A butterfly valve sits in a stainless water pipe, and its spindle leaves through both walls. Design the fitting that carries and seals the spindle at each side: two a valve, 120 a year.

Datum: the pipe's axis. The pipe has a bore of 100 and is 114.3 outside; its cross holes will be drilled to suit you. The disc is 98.5 across and must turn freely. The spindle is 16 in diameter. It runs in a self-lubricating bronze bush, 16 × 20 × 15. Outside the bush comes an O-ring of 2.5 cord, then a bronze gland with a nose 20 in diameter and 9 long, kept by a clip on the spindle. The ring is changed with the spindle in place. On one side the actuator's plate stands at 115.

At 16 bar the shut disc puts 6.1 kN on each bush. Fresh water and foam.

I weld a short stainless tube into each wall, in 304 like the pipe, so that nothing rusts where the ring seals. Bush, ring and gland then share one 20 mm bore, which is simple to ream.

Its inner end lies 50 from the axis, level with the pipe's bore and clear of the disc. The bush fills the first 15 mm, so its middle comes close to the pipe's wall and the 6.1 kN goes almost straight into it. The pressure on that wall is about 6,100 / (24.8 × 7.15) = 34 MPa.

After the bush I leave 3.4 mm for the ring. Between spindle and bore the 2.5 cord is squeezed to 2, a fifth, and has room to spread sideways. With 9 for the gland's nose the tube is 27.4 long.

The ring measures 21 across on the spindle. A 0.5 mm chamfer at 45° opens to 21 too, so its edge can cut the ring as it goes in. The tube's outer end therefore has a lead-in 2 mm long at about 20° to the axis, which opens to 21.5. That leaves 7 mm of full bore to guide the gland's nose.

It is 24.8 outside, turned and drilled from bar. Welding moves both tubes, so they are reamed in line afterwards.

CAD program (CadQuery, mm):

```python
"""Throttle boss. Holds a pressed bush, and outside it an O-ring and its gland. z = 0 is its inner end, 50 from the pipe's axis, and z runs outward."""

import cadquery as cq

THROTTLE_BOSS_D = 25
THROTTLE_BUSH_D = 20
THROTTLE_BUSH_L = 15
THROTTLE_GLAND = 3.4
GLAND_NOSE = 9
THROTTLE_BOSS_L = THROTTLE_BUSH_L + THROTTLE_GLAND + GLAND_NOSE
THROTTLE_MOUTH_D, LEAD_IN = 21.5, 2  # wider than the O-ring on its spindle, 21; about 20 degrees to the axis

bore, outside = THROTTLE_BUSH_D / 2, (THROTTLE_BOSS_D - 0.2) / 2

tube = (
    cq.Workplane("XZ")
    .polyline([
        (bore, 0),
        (outside, 0),
        (outside, THROTTLE_BOSS_L),
        (THROTTLE_MOUTH_D / 2, THROTTLE_BOSS_L),
        (bore, THROTTLE_BOSS_L - LEAD_IN),
    ])
    .close()
    .revolve(360, (0, 0, 0), (0, 1, 0))
    .faces("<Z").edges().chamfer(0.5)
    .faces(">Z").edges(cq.selectors.RadiusNthSelector(-1)).chamfer(0.5)
)

result = tube
```
